A lifter sets a barbell down half seen on this rest, which must spare the bar's grip and stop it rolling off. It sits on a 50 mm square steel rail with 6 mm corners. From the rest's middle, the rail has M8 threads on its centreline at ±145 mm, with nut heads 15 mm across and 1.5 mm high. At the outer end a steel plate stands 166 mm from the middle, rising 36 mm above the rail, with a 3 mm weld bead round the rail's end. The bar is 28 to 30 mm thick, lies across the rail and brings up to 1,780 N. Stops must rise at least 25 mm above its seat. Sweat and disinfectant are usual, and 2,000 are made a year.

Knurled steel on steel would wear and ring, so the rest is an elastomer: TPU, injection moulded. It is 330 mm long, with a 7 mm seat over the rail and a lug at each end. The lugs rise 28 mm above the seat and leave about 250 mm for the bar to land in. The steel plate stands 1 mm behind the outer lug and backs it.

A skirt reaches 17 mm down the rail's sides, so the rail and not the screws locates the rest sideways. The channel widens at the outer end to clear the weld bead.

Solid lugs would be slow to cool and would sink. They are hollow from below, with 6 mm end walls, an 8 mm roof and a boss round each screw. The 12.3 mm hole takes a steel sleeve, so the screw cannot crush the TPU, and a 21 mm counterbore sinks the head and a wide washer. The outer walls have 1.5° of draft.

The model, in FreeCAD:

```python
"""Rest. Saddles the rail; its origin lies on the rail's top."""

from math import radians, tan

import FreeCAD as App
import Part
from FreeCAD import Vector

RAIL = 50
TUBE_R = 6
REST_L, REST_W, REST_SEAT, REST_SKIRT, REST_EDGE_R, REST_DRAFT = 330, 60, 7, 17, 10, 1.5
LUG_L, LUG_W, LUG_H, LUG_R = 40, 64, 35, 14
LUG_WALL, LUG_ROOF, LUG_BOSS_D = 6, 8, 20
SINK_D, SINK_DEPTH = 21, 5.5
RIVNUT_HEAD_T = 1.5
REST_HOLE_D = 12.3
BEAD = 3  # leg of the end plate's weld
LUG_X = (REST_L - LUG_L) / 2


def rectangle(length, width, z):
    """A rectangular wire around the z axis."""
    x, y = length / 2, width / 2
    return Part.makePolygon(
        [Vector(-x, -y, z), Vector(x, -y, z), Vector(x, y, z), Vector(-x, y, z), Vector(-x, -y, z)]
    )


def drafted(length, width, top, edge_r, end_r=0):
    """A block of the rest that narrows upward from the skirt's edge, with round upper edges."""
    lean = 2 * (top + REST_SKIRT) * tan(radians(REST_DRAFT))
    block = Part.makeLoft(
        [rectangle(length, width, -REST_SKIRT), rectangle(length - lean, width - lean, top)],
        True,  # solid
        True,  # ruled
    )
    edges = [
        e for e in block.Edges
        if abs(e.CenterOfMass.z - top) < 1e-4 and abs(e.CenterOfMass.y) > 1
    ]
    block = block.makeFillet(edge_r, edges)
    if end_r:
        edges = [
            e for e in block.Edges
            if abs(e.CenterOfMass.x) > length / 4 and e.CenterOfMass.z > 1 - REST_SKIRT
        ]
        block = block.makeFillet(end_r, edges)
    return block


def rest_channel():
    """The room for the rail, wider at the outer end for the end plate's weld."""
    weld_room = drafted(20 + 2 * BEAD, RAIL + 1 + 2 * BEAD, BEAD, TUBE_R + BEAD - 1)
    channel = drafted(2 * REST_L, RAIL + 1, 0, TUBE_R - 1)
    return channel.fuse(weld_room.translated(Vector(REST_L / 2 + 10, 0, 0)))


lug = drafted(LUG_L, LUG_W, LUG_H, LUG_R, 3)
lug_room = drafted(LUG_L - 2 * LUG_WALL, RAIL - 2, LUG_H - LUG_ROOF, LUG_R - LUG_ROOF)
boss = Part.makeCone(LUG_BOSS_D / 2 - 0.5, LUG_BOSS_D / 2, LUG_H - LUG_ROOF)

rest = drafted(2 * LUG_X, REST_W, REST_SEAT, REST_EDGE_R)
for x in (-LUG_X, LUG_X):
    rest = rest.fuse(lug.translated(Vector(x, 0, 0)))
rest = rest.removeSplitter()
for x in (-LUG_X, LUG_X):
    rest = rest.cut(lug_room.translated(Vector(x, 0, 0)))
rest = rest.cut(rest_channel())
for x in (-LUG_X, LUG_X):
    rest = rest.fuse(boss.translated(Vector(x, 0, RIVNUT_HEAD_T)))  # screw boss
for x in (-LUG_X, LUG_X):
    hole = Part.makeCylinder(REST_HOLE_D / 2, LUG_H + REST_SKIRT, Vector(x, 0, -REST_SKIRT))
    sink = Part.makeCylinder(SINK_D / 2, SINK_DEPTH, Vector(x, 0, LUG_H - SINK_DEPTH))
    rest = rest.cut(hole).cut(sink)

result = rest.removeSplitter()
Part.show(result)
```
